One side of our toy robot's head needs an ear with a short, broad antenna. Datum: the centre of the ear's window, on the outside of the head; x points outward, z up, mm.

The head is two shells that meet front to back through the middle of the window, with walls 1 mm thick that curve away: their outside lies nearly 3 mm behind the datum at the window's top edge and about 1 mm at its lower point. The window is a triangle on its point, with corner centres at (±6.7, 4.9) and (0, −5.6), grown by a radius of 3.05. A coloured trim ring lies on the ear with its back at x = 4. It is the same triangle grown by 4.1, with an opening grown by 2.05.

The antenna should end between 20 and 29 above the datum. The ear mustn't wobble or pull out, and it will be dropped on. The robot spins about an upright axis 29 mm inboard, so weight here unbalances it. 200,000 a year.

The window is split by the seam, so the ear can be trapped between the shells with no fastener. A neck 0.05 mm inside the window carries a flange behind the wall, 1.5 mm wide and 1.8 mm thick. The flange follows the wall's inner curve all round, so the ear can hardly rock. Outside, the pod overlaps the window by about 2.5 mm.

The rest is about weight. The antenna, 11.4 mm wide and ending 26 mm up, is a tray with a 1.2 mm web, open on its outer side. The pod is cored out to a 1.2 mm floor, where the trim hides the hollow. The neck is hollow too, with walls of about 1.1 mm.

The trim drops into a recess at x = 4, round a raised centre that fills its opening. Edges are rounded for small hands and for drops. It is moulded in ABS, which is tough and takes cement for the trim.

The part in FreeCAD (millimetres):

```python
"""Antenna ear."""

import math
import FreeCAD as App
import Part
from FreeCAD import Vector

WALL = 1.2
DRAFT = 1.0
PLAY = 0.2
AFT = Vector(0, 1, 0)
OUT = Vector(1, 0, 0)
SEAM = [(0, 44.4), (9, 46.4), (18.3, 53), (26, 63.5), (29.2, 76.6), (24.6, 87.3), (13, 93.6), (0, 95.2)]
BACK = [(0, 60.3), (3.4, 61.2), (7, 64.1), (10.2, 68.7), (11.9, 74.6), (10, 78.4), (5.3, 80), (0, 80.3)]
BACK_Y, HEAD_ROWS = 27.2, 24
HEAD_WALL = 1  # thin, because weight this high makes the spinning robot less steady
REAR_CURVE = [(0, 1), (23.5, 0.96), (26.8, 0.89), (BACK_Y, 0)]
EAR_X, EAR_Z, EAR = 29.1, 77, (6.7, 4.9, -5.6)
POD_R, TRIM_R, CENTRE_R, NECK_R = 5.6, 4.1, 2, 3
POD_T = 5.7
CENTRE_TOP = 8
POD_EDGE = 1.1
TRIM_SEAT, NECK_L, EAR_FLANGE_W, EAR_FLANGE_T = 4, 8, 1.5, 1.8
ANTENNA_TOP, ANTENNA_W, ANTENNA_T, ANTENNA_RIM = 103, 11.4, 5, 1.9


def triangle(corners, r, x, crown=0.2):
    """A triangle on its point, with round corners and a slightly crowned top."""
    half, top, bottom = corners
    points = [Vector(x, 0, bottom), Vector(x, half, top), Vector(x, 0, top + crown), Vector(x, -half, top)]
    following = points[1:] + points[:1]
    normals = [(b - a).normalize().cross(OUT) for a, b in zip(points, following)]
    edges = []
    for p, q, before, after in zip(points, following, normals[-1:] + normals, normals):
        middle = (before + after).normalize()
        edges.append(Part.Arc(p + before * r, p + middle * r, p + after * r).toShape())
        edges.append(Part.LineSegment(p + after * r, q + after * r).toShape())
    return Part.Wire(edges)


def triangle_prism(r, x, length, taper=0):
    """The ear's triangle from x along the X axis, narrowing by the taper angle."""
    end_r = r - abs(length) * math.tan(math.radians(taper))
    return Part.makeLoft([triangle(EAR, r, x), triangle(EAR, end_r, x + length)], True, True)


def edges_at(shape, x):
    """The edges that lie at height x."""
    return [e for e in shape.Edges if abs(e.CenterOfMass.x - x) < 1e-4]


def contour(half, y, inset=0.0):
    """The head's rounded triangle through a half outline, at depth y."""
    whole, seam = ([*h, *[(-x, z) for x, z in h[-2::-1]]] for h in (half, SEAM))
    steps = [float(sum(map(math.dist, seam[:k], seam[1 : k + 1]))) for k in range(len(seam))]
    points = [Vector(x, y, z) for x, z in whole[:-1]]
    ways = [(p - a).normalize() + (b - p).normalize() for a, p, b in zip(points[-1:] + points, points, points[1:] + points)]
    points = [p + way.normalize().cross(AFT) * inset for p, way in zip(points, ways)]
    spline = Part.BSplineCurve()
    spline.interpolate(Points=points, PeriodicFlag=True, Parameters=steps)
    return Part.Wire([spline.toShape()])


def head(inset=0.0):
    """The rear half of the head, or the same shape set in by a wall."""
    curve = Part.BezierCurve()
    curve.setPoles([Vector(y, 10 * full, 0) for y, full in REAR_CURVE])
    rows = []
    for p in curve.toShape().discretize(Number=HEAD_ROWS + 1):
        full = p.y / 10
        half = [(a + (c - a) * full, b + (d - b) * full) for (a, b), (c, d) in zip(BACK, SEAM)]
        rows.append(contour(half, p.x * (1 - inset / BACK_Y), inset * (0.3 + 0.7 * full)))
    return Part.makeLoft(rows, True, False, False, 8)


def behind_wall(depth):
    """The rear half of the head's hollow from an ear's origin, set back from the wall by depth."""
    return head(HEAD_WALL).translated(Vector(-EAR_X - depth, 0, -EAR_Z))


def antenna_blade():
    top, foot, half = ANTENNA_TOP - EAR_Z, EAR[1] + POD_R - 1.2, ANTENNA_W / 2

    def outline(x, inset, low):
        y, z = half - inset, top - inset
        r = y - 0.2
        flat, spring, bend = y - r, z - r, r * math.sqrt(0.5)
        return Part.Wire([
            Part.LineSegment(Vector(x, -y, low), Vector(x, y, low)).toShape(),
            Part.LineSegment(Vector(x, y, low), Vector(x, y, spring)).toShape(),
            Part.Arc(Vector(x, y, spring), Vector(x, flat + bend, spring + bend), Vector(x, flat, z)).toShape(),
            Part.LineSegment(Vector(x, flat, z), Vector(x, -flat, z)).toShape(),
            Part.Arc(Vector(x, -flat, z), Vector(x, -flat - bend, spring + bend), Vector(x, -y, spring)).toShape(),
            Part.LineSegment(Vector(x, -y, spring), Vector(x, -y, low)).toShape(),
        ])

    def slab(x, inset, low, length, taper=0):
        lean = abs(length) * math.tan(math.radians(taper))
        return Part.makeLoft([outline(x, inset, low), outline(x + length, inset + lean, low + lean)], True, True)

    blade = slab(POD_EDGE, 0, foot, ANTENNA_T - POD_EDGE + 0.1, DRAFT)
    blade = blade.fuse(slab(POD_EDGE, 0, foot, -(POD_EDGE - 0.2), DRAFT)).removeSplitter()
    for x, r in ((0.2, 0.8), (ANTENNA_T + 0.1, 1.7)):
        blade = blade.makeFillet(r, [e for e in edges_at(blade, x) if e.CenterOfMass.z > foot + 1])
    blade = blade.cut(slab(0.5, ANTENNA_RIM, foot + 2.5, -1))
    return blade.cut(slab(0.5 + WALL, ANTENNA_RIM + 0.6, foot + 2.7, ANTENNA_T, -5))


antenna = True

part = triangle_prism(POD_R, POD_EDGE, POD_T - POD_EDGE, DRAFT)
part = part.fuse(triangle_prism(POD_R, POD_EDGE, -POD_EDGE, DRAFT)).removeSplitter()
part = part.makeFillet(POD_EDGE - 0.1, edges_at(part, 0) + edges_at(part, POD_T))
if antenna:
    part = part.fuse(antenna_blade()).removeSplitter()
neck = triangle_prism(NECK_R, 0, -NECK_L, DRAFT)
# The flange follows the wall all round the window, so that the ear can't rock
flange = triangle_prism(NECK_R + EAR_FLANGE_W, 0, -NECK_L).common(behind_wall(0))
neck = neck.fuse([flange, flange.mirror(Vector(0, 0, 0), AFT)]).removeSplitter()
# The neck is symmetric, so it is turned over to cut its other half
for _ in range(2):
    neck = neck.cut(behind_wall(EAR_FLANGE_T)).mirror(Vector(0, 0, 0), AFT)
part = part.fuse(neck).removeSplitter()
part = part.cut(triangle_prism(TRIM_R + PLAY / 4, TRIM_SEAT, POD_T))
# The pod is cored out under the trim
part = part.cut(triangle_prism(TRIM_R - 0.5, TRIM_SEAT, -(TRIM_SEAT - WALL), DRAFT))
part = part.fuse(triangle_prism(CENTRE_R, TRIM_SEAT, -(TRIM_SEAT - WALL), -DRAFT)).removeSplitter()
part = part.fuse(triangle_prism(CENTRE_R, TRIM_SEAT, CENTRE_TOP - TRIM_SEAT)).removeSplitter()
part = part.makeFillet(POD_EDGE, edges_at(part, CENTRE_TOP))
part = part.cut(triangle_prism(CENTRE_R - 0.95, -NECK_L, NECK_L + CENTRE_TOP - WALL, DRAFT))
if antenna:
    # The neck is cored wider than the raised centre, to save weight
    part = part.cut(triangle_prism(NECK_R - 1.1, -NECK_L, NECK_L, DRAFT))

result = part.removeSplitter()
Part.show(result)
```
